- Two M6 countersunk screws (ISO 10642, heads 13.44 mm across, 22 mm long) hold a carbon fibre foot plate up against an ankle housing. This part keeps their heads from crushing the plate.
- Datum: the ankle pin's axis; x forward, z up. Screws at x = ±11.25, y = 0, with their head faces at z = -34.5.
- The plate's sole is an arch of 65 mm radius about x = -3.4, z = -92.6. It runs from 16° behind to 15° ahead, then straight on for 18 mm.
- Across its width the sole is level to about 19 mm each side of the middle.
- Each screw pulls 8.3 kN; push-off can pry with 4.2 kN.
- A soft foot shell lies close below and rises at both sides.
- Wet carbon touches the part. 600 a year.

Carbon drives corrosion in most metals when wet, so I use stainless steel 304, milled from bar and passivated.

Countersunk heads straight in the laminate would put 8.3 kN on 108 mm² each, 77 MPa, and wedge the plies apart. A plate of 41 × 36 mm spreads both screws over about 1,280 mm², or 13 MPa. It stays within the level part of the sole.

The back is cut to the sole's arch and straight, so it seats without bending the plate. The underside is flat at z = -34.5, which leaves the part 6.9 mm thick near the middle and 2.8 mm at the front end. The countersinks are 3.4 mm deep and leave 1.0 mm of metal at the front edge of the front hole.

Corners of 12 mm radius and 45° bevels along both sides keep it clear of the shell.

The part in build123d (millimetres):

```python
"""Load spreader."""

import math
from build123d import *

ARCH_Z, ARCH_R = -20, 60  # crown of the top face, under the pivot
ARCH_FRONT = 15
LAND_L = 23
ROOT_T, ROOT_L, SOLE_R, SOLE_REAR = 8, 18, 65, 16  # thickness and length of the toes' root; the sole's flatter arch thins the plate toward the heel
PLATE_SCREW_SPAN = 22.5
PLATE_SCREW_X = PLATE_SCREW_SPAN / 2
PLATE_SCREW_HEAD = 13.44
PLATE_HOLE_D = 6.6
SPREADER_L, SPREADER_W, SPREADER_R, SPREADER_BEVEL = 41, 36, 12, 4  # as wide as the housing's seat
SPREADER_Z = -34.5  # its flat face


def sin(a):
    return math.sin(math.radians(a))


def cos(a):
    return math.cos(math.radians(a))


NEAR_SIDE = Plane.XZ  # its normal points to -y


def on_arch(angle, above=0.0):
    """A point (x, z) on the plate's crown, or a little above or below it."""
    return (ARCH_R + above) * sin(angle), ARCH_Z - ARCH_R + (ARCH_R + above) * cos(angle)


def on_land(above=0.0, along=LAND_L):
    """A point (x, z) on the straight land ahead of the crown; its end, unless a shorter way along it is given."""
    x, z = on_arch(ARCH_FRONT, above)
    return x + along * cos(ARCH_FRONT), z - along * sin(ARCH_FRONT)


def on_sole(angle, above=0.0):
    """A point (x, z) on the sole's arch, or a little above it."""
    x, z = on_arch(ARCH_FRONT, -ROOT_T - SOLE_R)
    return x + (SOLE_R + above) * sin(angle), z + (SOLE_R + above) * cos(angle)


def turned(*profile):
    """A solid of revolution about z through the points (radius, z)."""
    with BuildPart() as solid:
        with BuildSketch(Plane.XZ) as section:
            with BuildLine():
                Polyline(*profile, close=True)
            make_face()
        revolve(section.sketch, Axis.Z)
    return solid.part


def sole_seat():
    """The part of the sole that the spreader bears on, from the side: its arch and the toes' root."""
    with BuildLine() as seat:
        arch = ThreePointArc(*[on_sole(a) for a in (-SOLE_REAR, 0, ARCH_FRONT)])
        Line(arch @ 1, on_land(-ROOT_T, ROOT_L))
    return seat.line


sink, half = (PLATE_SCREW_HEAD - PLATE_HOLE_D) / 2, SPREADER_W / 2 - SPREADER_BEVEL
with BuildPart() as spreader:
    with BuildSketch(Plane.XY.offset(SPREADER_Z)):
        RectangleRounded(SPREADER_L, SPREADER_W, SPREADER_R)
    extrude(amount=10)
    # Its back follows the sole
    with BuildSketch(NEAR_SIDE):
        with BuildLine():
            add(sole_seat())
            rear, front = on_sole(-SOLE_REAR), on_land(-ROOT_T, ROOT_L)
            Polyline(rear, (rear[0], SPREADER_Z - 5), (front[0], SPREADER_Z - 5), front)
        make_face()
    extrude(amount=SPREADER_W, both=True, mode=Mode.INTERSECT)
    # Both sides are bevelled, to clear the foot shell
    with BuildSketch(Plane.YZ):
        Polygon((-half, SPREADER_Z), (half, SPREADER_Z), (half + 10, SPREADER_Z + 10), (-half - 10, SPREADER_Z + 10), align=None)
    extrude(amount=SPREADER_L, both=True, mode=Mode.INTERSECT)
    with Locations((-PLATE_SCREW_X, 0, SPREADER_Z), (PLATE_SCREW_X, 0, SPREADER_Z)):
        add(turned((0, 0), (PLATE_SCREW_HEAD / 2, 0), (PLATE_HOLE_D / 2, sink), (PLATE_HOLE_D / 2, 10), (0, 10)), mode=Mode.SUBTRACT)

result = spreader.part
```
